Design the housing round the strain wave gear of a prosthetic elbow. It turns with the forearm. All heights are z along the elbow axis.

- Gear ring: 60 mm outside, top face at z = -4.6, body below it. Six M3 screws on a 54 mm circle (30°, then every 60°) reach 5.9 mm above that face; two 3 mm dowels at 0° and 180° reach 4.9 mm.
- Flexing cup: 42.9 mm outside, up to z = 16.8. It needs about 1 mm of air.
- Output bearing: 25 × 37 × 7 mm, from z = 18.8 to 25.8, radial load 0.3 kN, and 0.83 kN while the motor pushes against the travel stop.
- Travel stop: a fixed lug at radius 21.75 mm, 2.6 mm wide, comes down to z = 21.5. In your part's frame its centre line covers 190° to 210° at one end of travel and 50° to 70° at the other; its round ends reach 3.4° further each way. The motor can push against it with 18 N m.
- Forearm shell: inside radius 31 mm near z = 0, 28 mm at z = 25.8. Two ribs inside it, with a bore of 50.7 mm, bear on your part from z = 4.6 to 7.1 and from 17.8 to 20.3.

Make 50 a year.

Gear ring and bearing must share one axis, so both seats are bored in one piece, turned from 7075-T6 bar. Milling then adds only holes and one groove.

The ring is centred in a 60.04 mm recess, 1.5 mm deep. Above it the bore is 44.9 mm, 1 mm clear of the cup all round. A 1.2 mm lip at z = 17.6 supports the bearing, whose seat is 36.99 mm for a light press.

Outside, a 61.4 mm flange gives the M3 threads 2.2 mm of metal toward the edge. Higher up the housing drops to 50.4 mm, where the shell's ribs bear on it with 0.15 mm of play all round. The threads are 7 mm deep, so the screws never bottom.

An arc groove 3.3 mm wide and 4.6 mm deep takes the stop lug, with 0.3 mm below it. Walls of 1.6 and 1.8 mm remain beside it. The lug's 830 N (18 N m at 21.75 mm) pushes along the groove into its solid ends. The bearing pushes back with as much, at both ends of travel against the 1.6 mm wall. That is at most 4.1 MPa on the 37 × 7 mm seat, and bends the 4.6 mm high wall with about 100 MPa; 7075-T6 yields near 500 MPa.

CAD program (CadQuery, mm):

```python
"""Gear housing."""

import math
import cadquery as cq

FLEX_RANGE = (-5, 135)


def polar(radius, angle):
    return radius * math.cos(math.radians(angle)), radius * math.sin(math.radians(angle))


def circle_of(radius, count, first=0):
    return [polar(radius, first + k * 360 / count) for k in range(count)]


def arc_slot(radius, first, last, width, low, high):
    middle, r = (first + last) / 2, width / 2
    (x0, y0), (x1, y1) = polar(radius, first), polar(radius, last)
    (dx0, dy0), (dx1, dy1) = polar(r, first - 90), polar(r, last + 90)
    return (
        cq.Workplane("XY", origin=(0, 0, low))
        .moveTo(*polar(radius + r, first))
        .threePointArc(polar(radius + r, middle), polar(radius + r, last))
        .threePointArc((x1 + dx1, y1 + dy1), polar(radius - r, last))
        .threePointArc(polar(radius - r, middle), polar(radius - r, first))
        .threePointArc((x0 + dx0, y0 + dy0), polar(radius + r, first))
        .close()
        .extrude(high - low)
    )


PITCH = {1.6: 0.35, 2: 0.4, 2.5: 0.45, 3: 0.5, 4: 0.7, 5: 0.8}
PRESS = 0.01  # interference of the bearings in their housings and on their journals
DOWEL_SEAT = {2: 2, 3: 2.99, 4: 3.99, 5: 4.99, 6: 5.99}


def drilled(d, depth, pilot, floor, spots, z):
    """Stepped holes that go up from height z at each spot."""
    seat = cq.Workplane("XY", origin=(0, 0, z)).pushPoints(spots)
    return seat.circle(d / 2).extrude(depth).union(seat.circle(pilot / 2).extrude(floor))


def tapped(d, depth, spots, z):
    """Blind threads; a flat-bottomed core hole goes two pitches further."""
    return drilled(d, depth, d - PITCH[d], depth + 2 * PITCH[d], spots, z)


def reamed(d, depth, spots, z):
    """Blind seats for pressed dowels; the pilot hole goes a little further."""
    return drilled(DOWEL_SEAT[d], depth, d - 0.2, depth + 0.7, spots, z)


ELBOW_STOP_R = 21.75
ELBOW_STOP = (185, 205)
ELBOW_STOP_W = 2.6
ELBOW_GROOVE = (ELBOW_STOP_R, ELBOW_STOP[0] - FLEX_RANGE[1], ELBOW_STOP[1] - FLEX_RANGE[0], ELBOW_STOP_W + 0.7)
OUTPUT_BEARING = (25, 37, 7)
SPLINE_D = 60
SPLINE_BOLT_R = 27
SPLINE_Z = -4.6
HOUSING_LOW, HOUSING_SHOULDER, HOUSING_D, HOUSING_RIM, CUP_ROOM, OUTPUT_Z = SPLINE_Z - 1.5, 4.5, 50.4, 61.4, 44.9, 18.8
HOUSING_TOP = OUTPUT_Z + OUTPUT_BEARING[2]
FRAME_LOW = -15.7
SPLINE_SPOTS = circle_of(SPLINE_BOLT_R, 6, 30)
SPLINE_DOWELS = circle_of(SPLINE_BOLT_R, 2)
FRAME_DOWEL = 3
SPLINE_DOWEL_L = 16
OUTPUT_SEAT = (OUTPUT_BEARING[1] - PRESS) / 2
HOUSING_BORE = [
    (SPLINE_D / 2 + 0.32, HOUSING_LOW),
    (SPLINE_D / 2 + 0.02, HOUSING_LOW + 0.3),
    (SPLINE_D / 2 + 0.02, SPLINE_Z),
    (CUP_ROOM / 2, SPLINE_Z),
    (CUP_ROOM / 2, OUTPUT_Z - 1.2),
    (17.25, OUTPUT_Z - 1.2),
    (17.25, OUTPUT_Z),
    (OUTPUT_SEAT, OUTPUT_Z),
    (OUTPUT_SEAT, HOUSING_TOP - 0.3),
    (OUTPUT_SEAT + 0.3, HOUSING_TOP),
]
HOUSING_OUTSIDE = [
    (HOUSING_D / 2, HOUSING_TOP),
    (HOUSING_D / 2, HOUSING_SHOULDER),
    (HOUSING_RIM / 2 - 0.4, HOUSING_SHOULDER),
    (HOUSING_RIM / 2, HOUSING_SHOULDER - 0.4),
    (HOUSING_RIM / 2, HOUSING_LOW),
]
SPLINE_THREAD, SPLINE_DOWEL_DEPTH, ELBOW_GROOVE_DEPTH = 7, FRAME_LOW + SPLINE_DOWEL_L - SPLINE_Z, 4.6

housing = (
    cq.Workplane("XZ")
    .polyline([*HOUSING_BORE, *HOUSING_OUTSIDE])
    .close()
    .revolve(360, (0, 0, 0), (0, 1, 0))
    .cut(tapped(3, SPLINE_THREAD, SPLINE_SPOTS, SPLINE_Z))
    .cut(reamed(FRAME_DOWEL, SPLINE_DOWEL_DEPTH, SPLINE_DOWELS, SPLINE_Z))
    .cut(arc_slot(*ELBOW_GROOVE, HOUSING_TOP - ELBOW_GROOVE_DEPTH, HOUSING_TOP))
)

result = housing
```
